- Guides a robot joint's wires past its fast motor shaft, and turns with the joint's output so that an angle sensor can read it.
- Datum: the joint's origin, z along the axis.
- Foot: held in the output's 15.03 mm bore from z = -69 to -64, against a shoulder with a 13 mm opening.
- Motor shaft around it: bore 17 mm, z = -63.5 to 37, up to 3,030 rpm.
- Sensor ring: bore 15 mm, z = 37.5 to 43.4.
- Top bearing: bore 15 mm, z = 43.8 to 47.8.
- Pressed into the tube's ends: a soft grommet at the top, 11.6 mm inside, and at the foot, after the lead is through, a slit bush that grips the wires. Both are made for a 13 mm bore.
- A lead is drawn through with its plug on; the plug is 5.2 × 10.2 mm.
- Small loads only. 9,000 a year.

The plug and the grommet set the inside: the plug's diagonal is 11.45 mm, so it just passes the grommet's 11.6 mm, and the grommet needs a 13 mm bore, which matches the shoulder's opening. Grommet and bush also keep the wires off the tube's plain inner edges. The bearing and the sensor ring set the outside. Between them remains a wall of 1 mm, enough for a tube held at both ends that carries only wires.

It is 117 mm long, from the shoulder to just above the bearing. I turn it from 6061-T6 and grind the outside to 14.98 mm in one pass over the whole length. Ring and bearing then slide on with 0.02 mm of play, and the foot keeps a thin gap for its bond. The motor shaft clears it by 1 mm all round.

Small chamfers at both outer edges lead it into its seats. It has no steps or holes.

The part in CadQuery (millimetres):

```python
"""Large wire tube."""

import cadquery as cq

out = 68  # outside of the housing and of its coupling
dish = 4  # output flange
tube_r = 7.5  # shaft
SPIGOT_L = 6
TUBE_TOP = 48
TUBE_PLAY = 0.01

foot, r = dish - SPIGOT_L + 1 - out, tube_r - TUBE_PLAY

result = (
    cq.Workplane("XY", origin=(0, 0, foot))
    .circle(r)
    .extrude(TUBE_TOP - foot)
    .faces("<Z or >Z")
    .edges()
    .chamfer(0.3)
    .faces(">Z")
    .workplane()
    .hole(2 * (tube_r - 1))
)
```
